The lower end of a torch's shock sensor is at welding voltage and sits in spatter. It needs a cover that people can touch.

Heights count up from the end of the sensor's nose. The nose is Ø36 and 62 long, below a Ø78 body. A rubber boot on the body comes down to 60. When the torch hits something, the nose tilts up to 6° against the body, and the cover goes with it. An insulated tube of Ø17.8 leaves the nose's end on its axis, and a steel jacket begins 4 mm below that end. Two M3 threads in the end, on Ø29, take insulating screws.

On one side a fitter must reach an M5 set screw at height 25, on the centreline, and an M5 socket screw with an 8.5 mm head at height 10, 12.5 mm to the right of it as he faces it. One of the two M3 threads lies straight below the set screw. Yearly need: 800.

It must insulate, stay stiff when warm and take knocks, so I mould it in glass-filled nylon, PA6-GF30. The shape is a cone, Ø70 at the top and Ø47 at the bottom, with walls of about 2.5 mm. Such a taper leaves a two-plate tool easily. Eight slim ribs run down the outside.

The closed end is 2.5 mm thick and sits on the nose, short of the jacket. Its middle hole, 18.2 mm at the narrowest, clears the insulated tube, and two 3.4 mm holes take the screws.

The rim stops at height 56, 4 mm below the boot. With its ribs the rim has a radius of 36.3 mm. At 6° it rises 36.3 × tan 6° = 3.8 mm, so the hood can just tilt without pushing on the boot.

Two side holes, 6 mm for the set screw's key and 9.5 mm for the clamp screw's head, would need slides in the tool. They are drilled in a jig instead.

The part in FreeCAD (millimetres):

```python
"""Sensor hood. The end of the sensor's nose is at z = -302, and the fitter's side faces -Y."""

import FreeCAD as App
import Part
from FreeCAD import Vector

CLEARANCE = {3: 3.4}


def at_level(z, low, high):
    """The value at level z on the straight line through two points (value, level)."""
    return low[0] + (high[0] - low[0]) * (z - low[1]) / (high[1] - low[1])


def rounded_cone(d_low, d_high, z_low, z_high, radius):
    """A cone standing on its small end, whose lower edge is rounded."""
    cone = Part.makeCone(d_low / 2, d_high / 2, z_high - z_low, Vector(0, 0, z_low))
    return cone.makeFillet(radius, [e for e in cone.Edges if abs(e.CenterOfMass.z - z_low) < 0.01])


SENSOR_BODY = (78, -240)
SENSOR_NOSE = (36, -302)
NECK_TUBE = (16, 2.5)
NECK_PIN = -277
NECK_CLAMP = (12.5, -292)  # draws the sensor's slit nose shut on the neck, for the welding current
HOOD, HOOD_WALL = ((70, SENSOR_BODY[1] - 6), (47, SENSOR_NOSE[1] - 2.5)), 2.5  # diameter and level at its two ends; the gap lets it tilt 6 degrees with the nose
HOOD_SCREWS = ((0, 14.5), (0, -14.5))  # of PEEK, as they go into the live nose
HOOD_KEY_HOLES = ((-34, (0, NECK_PIN), 6, 12), (-30, NECK_CLAMP, 9.5, 19))  # mouth, (x, z), diameter, depth
HOOD_RIBS = 8
SLEEVE = (NECK_TUBE[0] + 1.8, 0.9)


def hood_bodies():
    """The hood's outside with its ribs, and its hollow."""
    (d0, z0), (d1, z1) = HOOD
    top = z0 + 1  # the cone and the ribs run on past the rim, and are trimmed together
    outside = rounded_cone(d1, at_level(top, (d1, z1), (d0, z0)), z1, top, 4)

    rib_foot = z1 + 8
    sections = []
    for z in (rib_foot, top):
        x = at_level(z, (d1 / 2 + 0.6, rib_foot), (d0 / 2 - 0.4, z0))
        r = at_level(z, (1.4, rib_foot), (1.7, z0))
        sections.append(Part.Wire([Part.makeCircle(r, Vector(x, 0, z))]))
    rib = Part.makeLoft(sections, True, False)
    ribs = [rib.rotated(Vector(0, 0, 0), Vector(0, 0, 1), 22.5 + 360 * k / HOOD_RIBS) for k in range(HOOD_RIBS)]
    outside = outside.multiFuse(ribs)
    outside = outside.cut(Part.makeCylinder(d0, 5, Vector(0, 0, z0)))

    hollow = [
        rounded_cone(d1 - 2 * HOOD_WALL + 0.8, d0 - 2 * HOOD_WALL + 0.3, z1 + HOOD_WALL, z0 + 1, 1.5),
        Part.makeCone((SLEEVE[0] + 0.4) / 2, (SLEEVE[0] + 0.6) / 2, HOOD_WALL, Vector(0, 0, z1)),
    ]
    return outside, hollow


outside, hollow = hood_bodies()
screw_holes = [Part.makeCylinder(CLEARANCE[3] / 2, HOOD_WALL + 0.5, Vector(x, y, HOOD[1][1])) for x, y in HOOD_SCREWS]
key_holes = [Part.makeCylinder(d / 2, depth, Vector(x, mouth, z), Vector(0, 1, 0)) for mouth, (x, z), d, depth in HOOD_KEY_HOLES]

hood = outside
for tool in hollow + screw_holes + key_holes:
    hood = hood.cut(tool)

result = hood
Part.show(result)
```
